Please design the wheel body that joins a solid rubber tyre to a metal hub on a 45 kg patrol robot. The datum is the hub's middle, outward positive.

The hub is a knurled sleeve, 34 mm across and 35 long. The tyre is 50 mm wide, from -26.5 to +23.5. Its bore grows from 165 to 166 mm outward, with a 170 mm recess from +19.5 to +21.5; it is bonded on from the inboard side. A bolt with a 27 mm washer holds the hub from outside, its head ending at +28.5. A cap with a 32.7 mm plug and a 36 mm rim closes that opening, and must come off with a screwdriver.

Inboard, fixed parts reach -23 within 44 mm radius and -19.5 within 26. Nothing may pass +40. The load is 660 N radial, 90 N sideways at the tread and 25 N m. A closed mould is allowed. Yearly need: 200, for outdoor use.

With 200 a year and a mould allowed, I mould the wheel in 30 % glass-filled nylon straight over the knurled hub. The peak torque puts only 25,000 / 17 / (3.14 x 34 x 35) = 0.4 MPa of shear on the knurl.

The rim is about 3.5 mm thick, with an outer lip that stops the tyre. Eight spokes join it to a domed boss. Each is a ladder of two rails, 34 mm deep and 3.4 mm thick at the parting, joined by a rung; that gives depth without thick plastic. Two rails under the full 660 N see about 3 MPa, and the 90 N bends them with some 5 more.

The mould parts at the spokes' inner edges and the rim's lip, and the ribs have 0.6 degrees of draft. The dome's wall is 3.5 mm, with eight thin ribs inside. It ends at +35.5, where a 46 x 6 mm notch, 1.5 deep, lets a screwdriver under the cap's rim.

The part in FreeCAD (millimetres):

```python
"""Wheel."""

import math

import FreeCAD as App
import Part
from FreeCAD import Vector

TYRE_IN = 140
TYRE_OUT = 190
RIB_DRAFT = 0.6
WELL_DRAFT = 3.5

HUB_Y = 149
HUB_END = 184
DOME_Y = 203
HUB_D = 34
BOSS_D = 68
RIM_D = 166
SPOKES = 8
HUB_MID, HUB_HALF_L = (HUB_Y + HUB_END) / 2, (HUB_END - HUB_Y) / 2


def rod(d, z0, z1):
    return Part.makeCylinder(d / 2, z1 - z0, Vector(0, 0, z0))


def cone(d, z0, z1, draft):
    """d across at z0, and wider above by the draft."""
    return Part.makeCone(d / 2, d / 2 + (z1 - z0) * math.tan(math.radians(draft)), z1 - z0, Vector(0, 0, z0))


def drafted(half_x, half_y, z0, z1, draft, centre=(0, 0)):
    """An oblong prism with that outline at z0, wider above by the draft."""
    x, y = centre
    wider = (z1 - z0) * math.tan(math.radians(draft))
    # a wedge tapers along y, so it is drawn lying down and then stood up
    wedge = Part.makeWedge(
        x - half_x, z0, -y - half_y, -y - half_y - wider, x - half_x - wider,
        x + half_x, z1, -y + half_y, -y + half_y + wider, x + half_x + wider,
    )
    return wedge.rotated(Vector(0, 0, 0), Vector(1, 0, 0), 90)


def revolved(wire):
    return Part.Face(wire).revolve(Vector(0, 0, 0), Vector(0, 0, 1), 360)


def around(shape):
    """One copy of the shape for each spoke."""
    return [shape.rotated(Vector(0, 0, 0), Vector(0, 0, 1), k * 360 / SPOKES) for k in range(SPOKES)]


RIM_IN, RIM_LIP, RIM_OUT, SPOKE_IN, SPOKE_OUT, DOME_TOP = (y - HUB_MID for y in (TYRE_IN + 2, TYRE_OUT - 4, TYRE_OUT - 2, HUB_Y + 2, TYRE_OUT - 5, DOME_Y - 1))
RIM_SEAT = [(RIM_D / 2 - 0.5, RIM_IN), (RIM_D / 2, RIM_LIP), (RIM_D / 2 + 2, RIM_LIP), (RIM_D / 2 + 2, RIM_OUT)]
WHEEL_WALL = 3.5
CAP_BORE = 32.7
PRY_NOTCH = (46, 6, 1.5)  # a screwdriver goes under the cap at either end


def dome(wall=0):
    r, top = BOSS_D / 2 - wall, DOME_TOP - wall
    points = [(r - 9 + wall, top), (0, top), (0, SPOKE_IN), (r, SPOKE_IN), (r - 0.5, HUB_HALF_L)]
    points = [Vector(x, 0, z) for x, z in points]
    lines = [Part.makeLine(a, b) for a, b in zip(points, points[1:])]
    shoulder = Part.BSplineCurve()
    shoulder.interpolate(
        Points=[points[-1], points[0]],
        InitialTangent=Vector(-0.02, 0, 1),
        FinalTangent=Vector(-1, 0, 1),
    )
    return revolved(Part.Wire(lines + [shoulder.toShape()]))


def make_wheel():
    ribs = around(drafted(9, 0.8, SPOKE_IN, DOME_TOP, RIB_DRAFT, (25, 0)))
    hollow = dome(WHEEL_WALL).cut(ribs)

    # a ladder of two rails and a rung
    bars = [(25, 1.7, (56, 6.5)), (25, 1.7, (56, -6.5)), (1.7, 6.5, (56, 0))]
    rails = [drafted(half_x, half_y, SPOKE_IN, SPOKE_OUT, -RIB_DRAFT, centre) for half_x, half_y, centre in bars]
    spoke = rails[0].multiFuse(rails[1:]).removeSplitter()

    section = RIM_SEAT + [(RIM_D / 2 - 3.5, RIM_OUT), (RIM_D / 2 - 4, SPOKE_IN), (RIM_D / 2 - 3.7, RIM_IN)]
    rim = revolved(Part.makePolygon([Vector(x, 0, z) for x, z in section + section[:1]]))

    part = rim.multiFuse([dome()] + around(spoke)).removeSplitter()
    part = part.cut(hollow)
    part = part.fuse(cone(HUB_D + 6, -HUB_HALF_L, DOME_TOP - 1, RIB_DRAFT)).removeSplitter()
    part = part.cut(rod(HUB_D, -HUB_HALF_L, HUB_HALF_L))
    part = part.cut(cone(CAP_BORE, HUB_HALF_L, DOME_TOP, RIB_DRAFT))
    part = part.cut(drafted(PRY_NOTCH[0] / 2, PRY_NOTCH[1] / 2, DOME_TOP - PRY_NOTCH[2], DOME_TOP, WELL_DRAFT))
    return part.removeSplitter()


result = make_wheel()
Part.show(result)
```
